Spray liquid has to get from a valve at the side of a cart to the foot of its spray boom, under the floor. Coordinates in mm: x rearward from the front axle, y from the middle, z from the ground.

- Start: vertical boss on the axis (330, 182), with a 12.2 mm side port at z = 122.3 facing the middle.
- End: vertical boss on the axis (−235, 0), with a 12.2 mm side port at z = 155.3 facing rearward.
- Both bosses are 28 mm in diameter. The line stops 9 mm short of each boss axis, and is welded in.
- In the way: a rail at y = 55 to 85 from z = 143 up, with a 5 mm bracket beneath it; a beam at x = −214 to −174 with its top at z = 143; the floor's underside at z = 173; a plate that hangs from the floor down to z = 108, at x = −39 to 39 and y = −11.5 to −9.5.
- 26 l/min, 40 bar, crop chemicals.
- 60 a year.

The two ports lie at different heights for good reason: the line must pass under the rail but over the beam. One bent tube does both without a joint that could leak.

It is 12 × 1 mm tube in 316, for the chemicals. At 40 bar the wall sees 4 × 10 / (2 × 1) = 20 MPa. The 10 mm bore loses about 0.2 bar over the 0.7 m run.

From the valve it runs level to the cart's middle, 10 mm under the bracket. It turns forward, climbs 33 mm up to x = 100, and runs level to the boom, 3.5 mm beside the hanging plate, 6 mm above the beam and 12 mm under the floor.

Both bends have a 30 mm radius, so one bending tool makes the whole pipe. The ends are cut square and enter the bosses by 5 mm.

The model, in build123d:

```python
"""Feed pipe."""

from build123d import *

WHEEL_D = 180
AXLE_Z = WHEEL_D / 2
BLOCK_H = 33.3
PAD_H = 20
RAIL = 30
RAIL_UNDER = AXLE_Z + BLOCK_H + PAD_H
DECK_T = 3
DECK_Z = RAIL_UNDER + RAIL + DECK_T
BOSS_PROUD = 3
FEED_DROP = 24
FEED_D = 12
FEED_WALL = 1
FEED_SHORT = 9
FEED_BEND = 30
FEED_KNEE_X = 100
VALVE_X = 330
VALVE_Y = 182
BOOM_X = -235
VALVE_Z = RAIL_UNDER + BOSS_PROUD


def feed_corners():
    """From the valve under the rail, and up over the beam to the boom's foot."""
    low, high = VALVE_Z - FEED_DROP, DECK_Z + BOSS_PROUD - FEED_DROP
    return [(VALVE_X, VALVE_Y - FEED_SHORT, low), (VALVE_X, 0, low), (FEED_KNEE_X, 0, high), (BOOM_X + FEED_SHORT, 0, high)]


corners = feed_corners()
d = FEED_D
wall = FEED_WALL
radius = FEED_BEND

with BuildPart() as tube:
    with BuildLine() as path:
        FilletPolyline(*corners, radius=radius)
    with BuildSketch(Plane(corners[0], z_dir=Vector(corners[1]) - Vector(corners[0]))):
        Circle(d / 2)
        if wall:
            Circle(d / 2 - wall, mode=Mode.SUBTRACT)
    sweep(path=path.wire())

result = tube.part
```
